- Clear window for the work light of a bench fume extractor; it also keeps flux smoke and fingers off the LEDs.
- Datum: centre of the window on the outer face of the housing wall, mm; x along the window, y up, depth inward.
- Housing: opening about 72 x 12.6, with flat wall round it. The opening slants down as it goes in, by 0.58 for each mm of depth. The part goes in from outside.
- LED board: its face rests on a collar of the housing at depth 6.5. It has two 2.4 holes at x ±31, y −1.5, and nothing else holds it. ST2.2 screws can be driven from behind.
- The window must sit tight on the wall, with no screw visible from the front.
- Loads: wiping, and the pull of the screws.
- Number: 8,000 a year.

With no screw allowed in front, the lens itself becomes the nut. It is injection moulded in clear PC, which is tough enough to take tapping screws.

The front is a 78 x 17 mm plate, 2 mm thick, that overlaps the opening by about 3 mm at each end and 2 mm above and below. A step 0.8 mm deep and 71.6 mm long drops into the opening and centres the plate.

Two posts, 4.8 mm across, reach back through the opening to the board's holes. They are 6.3 mm long, while the board rests at 6.5 mm. That 0.2 mm gap matters: the screws pull plate and board together on the housing before the posts can touch the board. One pair of screws so holds both parts.

The pilots are 1.85 mm. Every face tapers to one side or the other of a flat parting line under the plate, so a two-plate mould is enough.

The model, in build123d:

```python
"""Lens. The origin is the brief's datum, but z points outward, so depths are negative."""

from math import radians, tan
from build123d import *

DRAFT = 1
SMALL_PILOT = 1.8
SMALL_BOSS_D = 4.8
WINDOW_W, WINDOW_H, LAMP_DEEP, LENS_T, LENS_NIP = 72, 11, 6.5, 2, 0.2
LIGHT_DROP = 3.5
LIGHT_HOLES = [(-31, 2), (31, 2)]
UP = (Align.CENTER, Align.CENTER, Align.MIN)


def pad(plane, w, h, r, depth, draft=DRAFT):
    """A rounded block that is w x h on the plane and narrows away from it."""
    less = abs(depth) * tan(radians(draft))
    with BuildPart() as part:
        for at, d in ((0, 0), (depth, less)):
            with BuildSketch(plane.offset(at)):
                RectangleRounded(w - 2 * d, h - 2 * d, r - d) if r else Rectangle(w - 2 * d, h - 2 * d)
        loft(ruled=True)
    return part.part


def pegs(places, d, tip, root, plane=Plane.XY, draft=DRAFT / 2):
    """Drafted bosses or cored holes, d across at the tip."""
    long = abs(tip - root)
    with BuildPart() as part:
        with Locations([plane.location * Pos(x, y, root) * Rot(X=0 if tip > root else 180) for x, y, *_ in places]):
            Cone(d / 2 + long * tan(radians(draft)), d / 2, long, align=UP)
    return part.part


posts = [(x, y - LIGHT_DROP) for x, y in LIGHT_HOLES]
with BuildPart() as lens:
    add(pad(Plane.XY, WINDOW_W + 6, WINDOW_H + 6, 3, LENS_T, 2))
    add(pad(Plane((0, -0.2, 0)), WINDOW_W - 0.4, WINDOW_H + 0.8, 2, -0.8, 5))
    add(pegs(posts, SMALL_BOSS_D, LENS_NIP - LAMP_DEEP, 0))  # short of the board, so that the screws clamp the housing
    add(pegs(posts, SMALL_PILOT + 0.05, -0.2, -LAMP_DEEP), mode=Mode.SUBTRACT)  # wider in PC

result = lens.part
```
